Barrel for a rack-and-pinion valve actuator, 500 a year. Heights in mm from the bore's axis, lengths from the upright pinion at mid-length.

- Two opposed pistons for a Ø125 bore; crowns at 77 to 107, moving 56.5 outward.
- End caps enter the bore by 8; four M10 screws each, on 96 × 114.
- Two rubber plugs, Ø7.5 × 5.5, close the ends of the air gallery; the caps hold them in.
- Pinion: Ø56 foot bore below; above, a Ø36 bush from 58 to 70.
- Mounting face at −79: ISO 5211 F10, four M10 on Ø102, Ø70 pilot.
- Top face at 79: VDI/VDE 3845, M5 on 130 × 30.
- Solenoid valve: NAMUR face 73 in front of the axis, centred at −40. Its left port feeds both end chambers, its right one the middle.
- Two M10 stop bolts from the front, 20.5 either side of the pinion, height 53. Each takes 20.7 kN at its end of travel.

Air reaches 8 bar and carries oil mist. The actuator hangs in a process plant.

Bore, top face, mounting face and valve pad all run along one axis, so one extruded section can hold them all. An extrusion die is cheap enough for 500 a year, and 6063 extrudes well. The lengths are then bored, milled, honed and anodised against wear.

The barrel's wall is 5, which gives 0.8 × 125 / 10 = 10 MPa at 8 bar. Four corner ribs add metal where screws need it. They take the cap screws, and give each stop bolt about 20 of thread: 20,700 / (π × 10 × 20) = 33 MPa in shear.

The length is 355. A piston's crown ends its stroke at 163.5 and the cap's spigot at 169.5, so 6 stay free and the stop bolts, not the caps, end the travel.

Air for the ends runs in a Ø5 gallery along the lower front corner. It is drilled right through, and a rubber plug squeezed into the Ø6.5 mouth closes it at each end. Ø4 cross holes open at 167, in that free gap, so neither piston nor cap covers them. Another Ø4 hole feeds the middle.

The model, in build123d:

```python
"""Cylinder."""

import math
from build123d import *

LEAD_IN = 1
EDGE_BREAK = 0.5
F10_PCD = 102
F10_M = 10
F10_PILOT = 70
F10_RECESS = 3
F10_DEPTH = 17  # each stud is run home in it, and then passes its nut by 2.4
CYL_L, CYL_HALF_H, CYL_D, BORE = 355, 79, 135, 125
TOP_HALF_W, BASE_HALF_W, RIB_Y, RIB_Z, SHELF_Z = 26, 47, 58, 67.5, 69
NAMUR_Y, NAMUR_TOP, NAMUR_UNDER, NAMUR_Z = 73, -18.5, -63.5, -40
NAMUR_X, NAMUR_RISE, NAMUR_M = 24, 32, 5  # NAMUR valve pad
G14, G14_PITCH, G14_DEPTH = 13.16, 1.337, 12.5  # ISO 228 G1/4
TOP_X = 130
TOP_Y = 30
TOP_M = 5
GALLERY_Y, GALLERY_Z, GALLERY_D, GALLERY_MOUTH, GALLERY_MOUTH_L = -52.5, -45, 5, 6.5, 8
CROSS_X, CROSS_D, CROSS_LEAN, PORT_OFFSET, BORE_LEAD = 167, 4, 10, 3.5, 1.5
CAP_SCREW_Y = 96
CAP_SCREW_Z = 114
CAP_M = 10
CAP_THREAD, TOP_THREAD, NAMUR_THREAD = 22, 12, 9
STOP_X = 20.5
STOP_Z = 53
STOP_M = 10
STOP_TIP, STOP_RECESS_D = 16, 13  # the recess presses the O-ring into the bolt's thread
GUIDE_PLAY = 0.1
PINION_FOOT_D = 56
PINION_HEAD_D = 30
LAND_PLAY = 0.6
HEAD_JOURNAL = PINION_HEAD_D - GUIDE_PLAY
HEAD_BORE = HEAD_JOURNAL + LAND_PLAY
CAM_Z = 42
CAM_T = 16
TOP_BUSH_D, TOP_BUSH_L = 36, 12  # bronze, as it carries the stop's force
SPOT_D, SPOT_Z = 44, CYL_HALF_H - 1  # the washer's seat, cut from the same datum as the bush's
ENTRY_M = 20
PITCH = {2.5: 0.45, 3: 0.5, 4: 0.7, 5: 0.8, 6: 1, 8: 1.25, 10: 1.5, 16: 2, G14: G14_PITCH, ENTRY_M: 1.5}
TAP_DRILL = {2.5: 2.05, 3: 2.5, 4: 3.3, 5: 4.2, 6: 5, 8: 6.8, 10: 8.5, 16: 14, G14: 11.8, ENTRY_M: 18.5}
RUN_OUT = 2  # pitches of core hole below a blind thread
HEAD_RING = (26, 2.5)
STOP_RING = (9, 2)
SQUEEZED = 0.8
GROOVE_WIDE = 1.25
LEAD_ANGLE, LEAD_ROOM = 20, 0.2  # an O-ring's lead-in, and how much wider than the ring it opens, ISO 3601-2
DIE_DRAFT = 2
UP = (Align.CENTER, Align.CENTER, Align.MIN)
CUT = Mode.SUBTRACT
TO_RIGHT, TO_LEFT = Rot(0, 90, 0), Rot(0, -90, 0)
TO_FRONT = Rot(90, 0, 0)


def disc(d, z0, z1, mode=Mode.ADD):
    """A round boss, or with CUT a hole, between two heights."""
    with Locations((0, 0, min(z0, z1))):
        Cylinder(d / 2, abs(z1 - z0), align=UP, mode=mode)


def taper(d0, d1, z0, z1, mode=Mode.ADD):
    with Locations((0, 0, z0)):
        Cone(d0 / 2, d1 / 2, z1 - z0, align=UP, mode=mode)


def tapped(m, z0, z1):
    """A blind thread from its mouth at z0, and the core hole beyond it."""
    disc(m, z0, z1, CUT)
    disc(TAP_DRILL[m], z1, z1 + math.copysign(RUN_OUT * PITCH[m], z1 - z0), CUT)


def lean(height, angle=DIE_DRAFT):
    """How far a drafted wall draws in over this height."""
    return height * math.tan(math.radians(angle))


def groove_sizes(bore, ring, z, depth=SQUEEZED):
    """Root diameter and flanks of the groove for an O-ring that seals outward against a bore."""
    return bore - 2 * depth * ring[1], z - GROOVE_WIDE * ring[1] / 2, z + GROOVE_WIDE * ring[1] / 2


def ring_lead(bore, ring, z, sealed=None):
    """The cone that leads a shaft's O-ring up into a bore, from its mouth at z, as (diameter, height). sealed: the bore that the ring ends in, if it is another."""
    mouth = groove_sizes(sealed or bore, ring, z)[0] + 2 * ring[1] + LEAD_ROOM
    return [(mouth, z), (bore, z + (mouth - bore) / 2 / lean(1, LEAD_ANGLE))]


def countersink(mouth, throat):
    """Cuts the cone between two corners, given as (diameter, height)."""
    (d0, z0), (d1, z1) = sorted((mouth, throat), key=lambda corner: corner[1])
    taper(d0, d1, z0, z1, CUT)


def border(builder, at, axis=Axis.Z):
    """The outer edges of the flat faces that lie across an axis at one place."""
    return ShapeList(edge for face in builder.faces().filter_by(axis).filter_by_position(axis, at - 0.01, at + 0.01) for edge in face.outer_wire().edges())


def circles(builder, d):
    return builder.edges().filter_by(GeomType.CIRCLE).filter_by(lambda e: abs(e.radius - d / 2) < 0.01)


def polar(r, angle):
    return r * math.cos(math.radians(angle)), r * math.sin(math.radians(angle))


def on_circle(pcd, count, start):
    return [Pos(*polar(pcd / 2, start + k * 360 / count)) for k in range(count)]


def on_corners(x, y):
    return [Pos(i * x / 2, k * y / 2) for i in (-1, 1) for k in (-1, 1)]


F10_HOLES = on_circle(F10_PCD, 4, 45)
CAP_SCREWS = on_corners(CAP_SCREW_Y, CAP_SCREW_Z)
TOP_HOLES = on_corners(TOP_X, TOP_Y)
STOP_AXES = [Pos(side * STOP_X, 0, STOP_Z) * TO_FRONT for side in (1, -1)]
CYLINDER_ENDS = [Rot(0, 0, turn) * Plane.YZ.offset(CYL_L / 2).location for turn in (0, 180)]
GALLERY_MOUTHS = [Pos(0, GALLERY_Y, GALLERY_Z) * way * Pos(0, 0, CYL_L / 2) for way in (TO_RIGHT, TO_LEFT)]
CROSS_HOLES = [Rot(math.degrees(math.atan2(GALLERY_Y, -GALLERY_Z)), 0, 0) * Pos(side * CROSS_X, 0, -BORE / 2) * Rot(0, side * CROSS_LEAN, 0) for side in (1, -1)]
CROSS_L = math.hypot(GALLERY_Y, GALLERY_Z) - BORE / 2
HEAD_LEAD = ring_lead(HEAD_BORE, HEAD_RING, CAM_Z + CAM_T + TOP_BUSH_L)
NAMUR_HOLES = on_corners(NAMUR_X, NAMUR_RISE)
NAMUR_PORTS = on_circle(NAMUR_X, 2, 0)
AIR_WAYS = [(Pos(-NAMUR_X / 2, -PORT_OFFSET), NAMUR_Y + GALLERY_Y), (Pos(NAMUR_X / 2, PORT_OFFSET), NAMUR_Y - BORE / 3)]  # to the gallery, to the middle chamber


def cylinder_profile():
    """The extruded section without its bore; the valve pad lies toward -x."""
    waist = math.sqrt((CYL_D / 2) ** 2 - RIB_Y**2)
    top = [(RIB_Y, waist), (RIB_Y, RIB_Z), (TOP_HALF_W, SHELF_Z), (TOP_HALF_W, CYL_HALF_H)]
    base = [(BASE_HALF_W, -CYL_HALF_H), (BASE_HALF_W, -RIB_Z), (RIB_Y, -RIB_Z)]
    pad = [(-CYL_D / 2, 0), (-CYL_D / 2, NAMUR_TOP + 7), (-NAMUR_Y, NAMUR_TOP), (-NAMUR_Y, NAMUR_UNDER)]
    with BuildSketch() as profile:
        with BuildLine():
            Polyline(*top, *[(-y, z) for y, z in top[::-1]])
            RadiusArc((-RIB_Y, waist), pad[0], -CYL_D / 2)
            Polyline(*pad, *[(-y, z) for y, z in base[::-1]], *base, (RIB_Y, -waist))
            RadiusArc((RIB_Y, -waist), top[0], -CYL_D / 2)
        make_face()
        corners = [(v.X, v.Y) for v in profile.vertices() if abs(v.Y) > 1]
        for y, z in corners:
            radius = {SHELF_Z: 4, NAMUR_TOP + 7: 15}.get(round(z, 1), 1.5)
            fillet(profile.vertices().sort_by_distance((y, z, 0))[0], radius)
    return profile.sketch


with BuildPart() as cylinder:
    extrude(Plane.YZ * cylinder_profile(), CYL_L / 2, both=True)
    chamfer(border(cylinder, CYL_L / 2, Axis.X) + border(cylinder, -CYL_L / 2, Axis.X), EDGE_BREAK)
    with Locations(TO_RIGHT):
        disc(BORE, -CYL_L / 2, CYL_L / 2, CUT)
    with Locations(*CYLINDER_ENDS):
        taper(BORE, BORE + 2 * lean(BORE_LEAD, 30), -BORE_LEAD, 0, CUT)
        with Locations(*CAP_SCREWS):
            tapped(CAP_M, 0, -CAP_THREAD)
    with Locations(GALLERY_MOUTHS[0]):
        disc(GALLERY_D, -CYL_L, 0, CUT)
    with Locations(*GALLERY_MOUTHS):
        disc(GALLERY_MOUTH, -GALLERY_MOUTH_L, 0, CUT)
    with Locations(*CROSS_HOLES):
        disc(CROSS_D, -CROSS_L, CROSS_D, CUT)  # from each end chamber into the gallery
    disc(F10_PILOT, -CYL_HALF_H, F10_RECESS - CYL_HALF_H, CUT)
    disc(PINION_FOOT_D, -CYL_HALF_H, 0, CUT)
    chamfer(circles(cylinder, PINION_FOOT_D), LEAD_IN)
    disc(TOP_BUSH_D, 0, CAM_Z + CAM_T + TOP_BUSH_L, CUT)
    disc(HEAD_BORE, 0, CYL_HALF_H, CUT)
    countersink(*HEAD_LEAD)
    disc(SPOT_D, SPOT_Z, CYL_HALF_H, CUT)
    with Locations(*F10_HOLES):
        tapped(F10_M, -CYL_HALF_H, F10_DEPTH - CYL_HALF_H)
    with Locations(*TOP_HOLES):
        tapped(TOP_M, CYL_HALF_H, CYL_HALF_H - TOP_THREAD)
    with Locations(*STOP_AXES):
        disc(STOP_M, STOP_TIP, RIB_Y, CUT)
        disc(STOP_RECESS_D, RIB_Y - SQUEEZED * STOP_RING[1], RIB_Y, CUT)
    with Locations(Pos(0, -NAMUR_Y, NAMUR_Z) * TO_FRONT):
        with Locations(*NAMUR_HOLES):
            tapped(NAMUR_M, 0, -NAMUR_THREAD)
        with Locations(*NAMUR_PORTS):
            tapped(G14, 0, -G14_DEPTH)
        for place, depth in AIR_WAYS:
            with Locations(place):
                disc(CROSS_D, -depth, 0, CUT)

result = cylinder.part
```
